Three C13 outlets in one piece for a power strip: 100,000 a year, five a strip, in dry rooms up to 45 °C. Datum: back of the front flange, centre; x along the strip.

- Plugs, IEC 60320 sheet F: wells 22.5 x 30.5 mm, cores 15.8 x 23 mm, 18 mm deep, at x = 0 and ±24. Pins 4 x 2 mm, 7 mm apart across, earth 4 mm offset.
- Panel: 1.2 mm steel, opening 74.0 x 33.6 mm, 0.06 mm of powder on every face.
- Nine spring contacts, loaded from behind. Their feet stand 20.5 mm deep on a 4.2 mm wide channel, 6.5 mm tall; two leaves rise from it and close to 0.72 mm.
- A 2.5 mm plate shuts the back. It has 3.2 mm holes at x = 0 and ±24, y = ±13.9, and 8 x 1.2 mm grooves, 1.25 mm deep, at y = ±3.7.

Loads: 50 N pull on each plug, all three together; 60 N push on one outlet's contacts.

The body must snap into steel and insulate 230 V, so it is V0 nylon 6, unfilled for flexible arms. It is injection moulded with 0.5° of draft, and two slides form the arms.

Six arms, 10.5 mm long and 1.16 mm thick after draft, each catch 0.65 mm behind the panel. Bending them strains the nylon a little over 1%, and three pulled plugs load each with 25 N. Eight ribs crush in the opening and stop rattle.

In each pocket a narrow guide holds the channel. A ledge 0.1 mm above it takes the pull, and a fin between the leaves, 0.76 mm thick where they close on it, centres them on the pin's slot. Hollows beside the pockets keep the walls even.

Six 3 mm posts pass through the plate and are heat-staked to 5 mm heads, so a push on one outlet loads its two in plain tension: 30 N each, under 5 MPa. The walls between poles run on as 1 mm tongues into the plate's grooves, which lengthens the surface path between contacts.

CAD program (build123d, mm):

```python
"""Outlet body. The moulding with its posts staked over the retainer."""

from math import copysign
from build123d import *

SHEET = 1.2
C13 = (15.8, 23, 5, 2.5)
WELL = (22.5, 30.5, 7, 4)  # sheet F: takes the shroud of a C14 plug
C13_DEPTH = 18
PIN_W = 4
PIN_T = 2
POLE_PITCH, EARTH_OFFSET = 14, 4
SLOT_W, SLOT_T = PIN_W + 0.6, PIN_T + 0.4
POLES = [(EARTH_OFFSET / 2, -POLE_PITCH / 2), (-EARTH_OFFSET / 2, 0), (EARTH_OFFSET / 2, POLE_PITCH / 2)]
LEAF_T = 0.6
LEAF_R = 1.2
LEAF_END = 3.8
CHANNEL_L = 6.5
CHANNEL_WALL = 6.7
SPINE_X = LEAF_END - CHANNEL_WALL - LEAF_R - LEAF_T
CONTACT_TURNS = (180, 0, 0)  # each outlet's first contact is turned half round, so its guide is at the +x end of its pocket
OUTLET_PITCH = 24
FLANGE_L, FLANGE_W, FLANGE_T, CORNER_R = 76, 35.5, 2, 1
NOSE_CHAMFER, MOUTH_CHAMFER = 0.6, 0.4  # they lead a plug in
WALL, SHELL, DRAFT, ROOT_R = 1.5, 1.3, 0.5, 0.4
BOSS_H = 3  # each core runs on behind its well, so that live metal lies over 4 behind the face
POCKET_L, POCKET_W, POCKET_R, POCKET_END = 6, 5.4, 0.3, LEAF_END + 0.15  # room for the leaves
GUIDE_W, GUIDE_LEAD = 4.15, 1.2  # the pocket's narrow end holds the contact's spine, 0.1 clear a side with its draft
LEDGE_L, LEDGE_T, LEDGE_PLAY = 1.5, 1.3, 0.1  # a rib there stops the spine when a plug is pulled
FIN_L, FIN_T, FIN_H = 1.4, 0.85, 6.5  # a fin between the leaves centres them on the pin's slot
ARM_X, ARM_W, ARM_ROOT, ARM_SLIT = 2, 6, 12, 1  # snap arms
BARB_H, BARB_L, BARB_LAND, SNAP_PLAY = 0.9, 7, 0.5, 0.25
END_PLAY, SIDE_PLAY = 0.45, 0.25  # in the window: room for powder and for the nylon's swelling
CRUSH_X, CRUSH_R, CRUSH_LEAD, CRUSH_GRIP = -3, 0.8, 3, 0.04  # crush ribs take up that play, 0.1 tight on the powder
POST_Y = 13.9
POST_D = 3
STAKE_D = 5
STAKE_H = 1.7
TONGUE_Y, TONGUE_L, TONGUE_T, TONGUE_H = 3.7, 7.5, 0.7, 1  # the walls between the poles run on into the retainer, for creepage
OUTLET_XS = (-OUTLET_PITCH, 0, OUTLET_PITCH)
POSTS = [(x, side * POST_Y) for x in OUTLET_XS for side in (-1, 1)]
TONGUES = [(x, side * TONGUE_Y) for x in OUTLET_XS for side in (-1, 1)]
BODY_L, BODY_W = 2 * OUTLET_PITCH + WELL[0] + 2 * SHELL, WELL[1] + 2 * SHELL
SHELL_DEPTH = C13_DEPTH + WALL - FLANGE_T
BODY_DEPTH = SHELL_DEPTH + BOSS_H
WINDOW_L, WINDOW_W = BODY_L + 2 * END_PLAY, BODY_W + 2 * SIDE_PLAY
HOLLOW_X, HOLLOW_L = 5.2, 2.4  # hollows beside the pockets keep the walls even
RETAINER_T = 2.5
UP, DOWN = (Align.CENTER, Align.CENTER, Align.MIN), (Align.CENTER, Align.CENTER, Align.MAX)


def keyed(length, width, cut, radius):
    """The IEC outline, with two corners cut on the earth side."""
    x, y = length / 2, width / 2
    with BuildSketch() as outline:
        Polygon((x, -y), (x, y), (cut - x, y), (-x, y - cut), (-x, cut - y), (cut - x, -y), align=None)
        fillet(outline.vertices().filter_by_position(Axis.X, -length, 0), radius / 2)
        fillet(outline.vertices().group_by(Axis.X)[-1], radius)
    return outline.sketch


def contact_places(xs=OUTLET_XS):
    return [Location((x + px, py), turn) for x in xs for (px, py), turn in zip(POLES, CONTACT_TURNS)]


def outlet_shell():
    """The outside of one outlet behind the flange, with a snap arm in each short wall."""
    catch, y = SHEET + SNAP_PLAY, BODY_W / 2
    with BuildPart() as shell:
        with BuildSketch():
            add(keyed(*WELL))
            offset(amount=SHELL)
        extrude(amount=-SHELL_DEPTH, taper=DRAFT)
        with BuildSketch(Plane.XY.offset(-SHELL_DEPTH)):
            add(keyed(*C13))
        extrude(amount=-BOSS_H, taper=DRAFT)
        with BuildSketch(Plane.XY.offset(-SHELL_DEPTH)):  # webs to the posts
            Rectangle(WALL, 2 * POST_Y)
        extrude(amount=-BOSS_H, taper=DRAFT)
        with BuildSketch(Plane.YZ.offset(ARM_X)):  # barbs
            Polygon((y - SHELL / 2, -catch), (y - SHELL / 2, -catch - BARB_L), (y + BARB_H, -catch - BARB_LAND), (y + BARB_H, -catch), align=None)
            mirror(about=Plane.YZ)
        extrude(amount=ARM_W / 2, both=True)
        with BuildSketch(Plane.XZ):  # slits round the arms
            with Locations((ARM_X, -ARM_ROOT / 2)):
                Rectangle(ARM_W + 2 * ARM_SLIT, ARM_ROOT)
            with Locations((ARM_X, -ARM_ROOT / 2 - catch)):
                Rectangle(ARM_W, ARM_ROOT, mode=Mode.SUBTRACT)
        extrude(amount=BODY_W, both=True, mode=Mode.SUBTRACT)
    return shell.part


def crush_ribs():
    """Round ribs that grip the window's edge, each with a lead-in."""
    x, y = (size / 2 + CRUSH_GRIP - CRUSH_R for size in (WINDOW_L, WINDOW_W))
    with BuildPart() as ribs:
        with Locations((-x, 0), (x, 0), *[(outlet + CRUSH_X, side * y) for outlet in OUTLET_XS for side in (-1, 1)]), Locations((0, 0, -WALL)):
            Cylinder(CRUSH_R, WALL, align=UP)
            Cone(CRUSH_R / 4, CRUSH_R, CRUSH_LEAD, align=DOWN)
    return ribs.part


def core_pockets():
    """Three contact pockets and three hollows in the back of one outlet's core."""
    x, y = -HOLLOW_X - HOLLOW_L / 2, POCKET_W / 2 + WALL
    with BuildSketch() as pockets:
        Polygon((x, y), (x + HOLLOW_L, y), (x + HOLLOW_L, y + WALL + HOLLOW_L), (x, y + WALL), align=None)
        mirror(about=Plane.XZ)
        with Locations(contact_places([0])), Locations((POCKET_END, 0)):
            Rectangle(POCKET_L, POCKET_W, align=(Align.MAX, Align.CENTER))
            Rectangle(POCKET_END - SPINE_X, GUIDE_W, align=(Align.MAX, Align.CENTER))
        with Locations((HOLLOW_X, 0)):
            Rectangle(HOLLOW_L, POCKET_W)
        fillet(pockets.vertices(), POCKET_R)
    return pockets.sketch


def outlet_moulding(post_length):
    """Three C13 outlets to IEC 60320 sheet F; the flange's back is z = 0."""
    floor, roof = FLANGE_T - C13_DEPTH, FLANGE_T - WALL
    outlets = [(x, 0) for x in OUTLET_XS]
    with BuildPart() as body:
        with BuildSketch():
            RectangleRounded(FLANGE_L, FLANGE_W, CORNER_R)
        extrude(amount=FLANGE_T, taper=4 * DRAFT)
        with Locations(outlets):
            add(outlet_shell())
        add(crush_ribs())
        for outline, taper, mode, lead_in in ((WELL, -DRAFT, Mode.SUBTRACT, MOUTH_CHAMFER), (C13, DRAFT, Mode.ADD, NOSE_CHAMFER)):
            with BuildSketch(Plane.XY.offset(floor)):
                with Locations(outlets):
                    add(keyed(*outline))
            extrude(amount=C13_DEPTH, taper=taper, mode=mode)
            chamfer(body.edges(Select.LAST).group_by(Axis.Z)[-1], lead_in)
        with BuildSketch(Plane.XY.offset(roof)):
            with Locations(outlets):
                add(core_pockets())
        extrude(amount=-C13_DEPTH - BOSS_H, taper=-DRAFT, mode=Mode.SUBTRACT)
        fillet(body.edges().filter_by_position(Axis.Z, floor - 0.01, floor + 0.01), ROOT_R)
        with BuildSketch(Plane.XY.offset(-BODY_DEPTH)):  # lead-ins to the guides
            with Locations(contact_places()):
                Rectangle(-2 * SPINE_X - GUIDE_LEAD, POCKET_W)
        extrude(amount=GUIDE_LEAD, taper=30, mode=Mode.SUBTRACT)
        with BuildSketch(Plane.XY.offset(FLANGE_T)):
            with Locations(outlets), Locations(POLES):
                Rectangle(SLOT_W, SLOT_T)
        extrude(amount=-WALL, taper=2 * DRAFT, mode=Mode.SUBTRACT)
        for x, length, thickness, height in ((SPINE_X, LEDGE_L, LEDGE_T, roof + BODY_DEPTH - CHANNEL_L - LEDGE_PLAY), (POCKET_END, FIN_L, FIN_T, FIN_H)):
            with BuildSketch(Plane.XY.offset(roof)):  # ledges and fins
                with Locations(contact_places()), Locations((x + copysign(ROOT_R, x), 0)):
                    Rectangle(length + ROOT_R, thickness, align=(Align.MAX if x > 0 else Align.MIN, Align.CENTER))
            extrude(amount=-height, taper=DRAFT)
        with BuildSketch(Plane.XY.offset(-SHELL_DEPTH)):
            with Locations(POSTS):
                Circle(POST_D / 2)
        extrude(amount=-BOSS_H - post_length, taper=DRAFT)
        with BuildSketch(Plane.XY.offset(-BODY_DEPTH)):
            with Locations(TONGUES):
                SlotOverall(TONGUE_L, TONGUE_T)
        extrude(amount=-TONGUE_H, taper=DRAFT)
    return body.part


with BuildPart() as body:
    add(outlet_moulding(RETAINER_T))
    with Locations([(x, y, -BODY_DEPTH - RETAINER_T) for x, y in POSTS]):
        Cylinder(STAKE_D / 2, STAKE_H, align=DOWN)

result = body.part
```
